A driver's seat has to stand over a slot in a steel cab floor, through which a bundle of hoses dives. Design what holds the seat up and keeps boots off the hoses.

Datum: the seat's centre, on the floor. The seat has four M8 fixing points on a 300 mm square. The slot runs from 130 mm ahead of the datum to 170 mm behind it, and from 115 to 345 mm to the right. Hoses arrive level from behind, up to 100 mm above the floor, and must be able to enter there. Head room is short: keep the seat's base within 150 mm of the floor. Seat and driver weigh 1,475 N together. The floor is weldable steel; the place is wet and muddy. We build 60 a year.

A folded bridge carries the seat on its top, roofs the hoses, and lets them in at its open rear end. I bend it from 4.76 mm S235 sheet, 400 mm long and 120 mm high, which leaves 115 mm under the top for hoses that need 100.

It is lopsided on purpose. It reaches 220 mm to the left of the seat's centre, enough for the seat's feet, but 370 mm to the right, so that the leg stands outside the slot.

A plate across the front keeps boots off the hoses. Without it that end is open too, 115 mm high, and the slot starts only 70 mm behind it, so the toe of a boot can get in. The plate is 3.04 mm S235, 580 mm wide and 90 mm high. It stands 5 mm inside the front edge, welded to the top and to both legs, with its upper corners rounded to clear the bends. The 25 mm left open below it lets mud out, and is too low for a toe.

As a worst case I put the whole 1,475 N at mid-span of 590 mm. That gives 218 Nm on a section of 400 × 4.76²/6 = 1,510 mm³, or 144 MPa, below the steel's 235. The four 9 mm holes take M8 bolts into nuts welded on beneath, so the seat is fitted from above. Cut edges are broken by 0.3 mm.

The model, in build123d:

```python
"""Seat stand. The origin lies under the seat's centre, 1010 below the floor; x runs to the rear, y to the right."""

from build123d import *

T1 = 0.76
T3 = 3.04
T5 = 4.76
T6 = 6.35
T8 = 7.94
BEND = {T1: 3.2, T3: 4, T5: 6, T6: 8, T8: 10}  # inner radius by thickness
EDGE_BREAK, HAND_HOLE = 0.3, 100  # chamfer on the cut edges of plates and tubes too large to tumble, and the smallest round hole that has it
CLEAR = {6: 6.6, 8: 9, 10: 11, 12: 13.5, 16: 17.5, 20: 22}  # ISO 273 medium
CAB_FLOOR = 1010
SEAT_Z = 1130
DOWN = (0, 0, -1)
CUT = Mode.SUBTRACT


def grid(width, height):
    return [(u * width / 2, v * height / 2) for u in (-1, 1) for v in (-1, 1)]


def outline(corners, drilled=(), windows=(), on=Plane.XY):
    """A sketch: corners (u, v) or (u, v, radius), holes (u, v, d), windows (u, v, width, height, radius)."""
    with BuildSketch(on) as sketch:
        Polygon(*[c[:2] for c in corners], align=None)
        for u, v, radius in [c for c in corners if len(c) == 3 and c[2]]:
            fillet(sketch.vertices().sort_by_distance((u, v, 0))[0], radius)
        for u, v, d in drilled:
            with Locations((u, v)):
                Circle(d / 2, mode=CUT)
        for u, v, width, height, radius in windows:
            with Locations((u, v)):
                RectangleRounded(width, height, radius, mode=CUT)
    return sketch.sketch


def folded(path, thickness, on):
    """The section of a folded sheet: one face follows the path, the metal lies to its left."""
    points = [Vector(p) for p in path]
    normals = [(b - a).normalized().rotate(Axis.Z, 90) for a, b in zip(points, points[1:])]
    face, back = [], []
    for p, before, after in zip(points, normals[:1] + normals, normals + normals[-1:]):
        q, turn = p + (before + after) * thickness / (1 + before.dot(after)), before.cross(after).Z
        radius = BEND[thickness] if abs(turn) > 1e-6 else 0
        face.append((p.X, p.Y, radius and radius + thickness * (turn > 0)))
        back.append((q.X, q.Y, radius and radius + thickness * (turn < 0)))
    return outline(face + back[::-1], on=on)


def drill(starts, way, depth, d):
    """Feature: holes from these points along a direction."""
    with Locations(*[Plane(origin=p, z_dir=way) for p in starts]):
        Cylinder(d / 2, depth, align=(Align.CENTER, Align.CENTER, Align.MIN), mode=CUT)


def break_edges(sheet, size, smallest_hole=HAND_HOLE):
    """Feature: a chamfer on both faces of a flat or folded sheet, round its outline, windows and hand holes. Size 0 leaves the sheet as cut."""
    if not size:
        return
    borders, rims = {face: face.edges() for face in sheet.faces().sort_by(SortBy.AREA)}, []
    for _ in ("upper", "lower"):
        skin = [borders.popitem()]
        for face, _ in skin:  # it runs on through the bends
            for seam in face.outer_wire().edges():
                beyond = [f for f, edges in borders.items() if seam in edges and f.normal_at(seam @ 0.5).dot(face.normal_at(seam @ 0.5)) > 0.99]
                skin += [(f, borders.pop(f)) for f in beyond]
        edges = [e for _, border in skin for e in border]
        rims += [e for e in edges if edges.count(e) == 1 and not (e.is_closed and 2 * e.radius < smallest_hole)]
    chamfer(rims, size)


def level(pattern, z, centre=(0, 0)):
    return [(centre[0] + u, centre[1] + v, z) for u, v in pattern]


SEAT_FEET = grid(300, 300)
edge = EDGE_BREAK

with BuildPart() as part:
    extrude(folded([(370, CAB_FLOOR), (370, SEAT_Z), (-220, SEAT_Z), (-220, CAB_FLOOR)], T5, Plane.YZ.offset(-200)), 400)
    drill(level(SEAT_FEET, SEAT_Z), DOWN, T5, CLEAR[8])
    break_edges(part, edge)

with BuildPart() as front:  # keeps boots out of the slot, and lets mud out below; its upper corners clear the bends
    extrude(outline([(-215, CAB_FLOOR + 25), (365, CAB_FLOOR + 25), (365, SEAT_Z - T5, BEND[T5] + 2), (-215, SEAT_Z - T5, BEND[T5] + 2)], on=Plane.YZ.offset(-195)), T3)
    break_edges(front, edge)

result = part.part + front.part
```
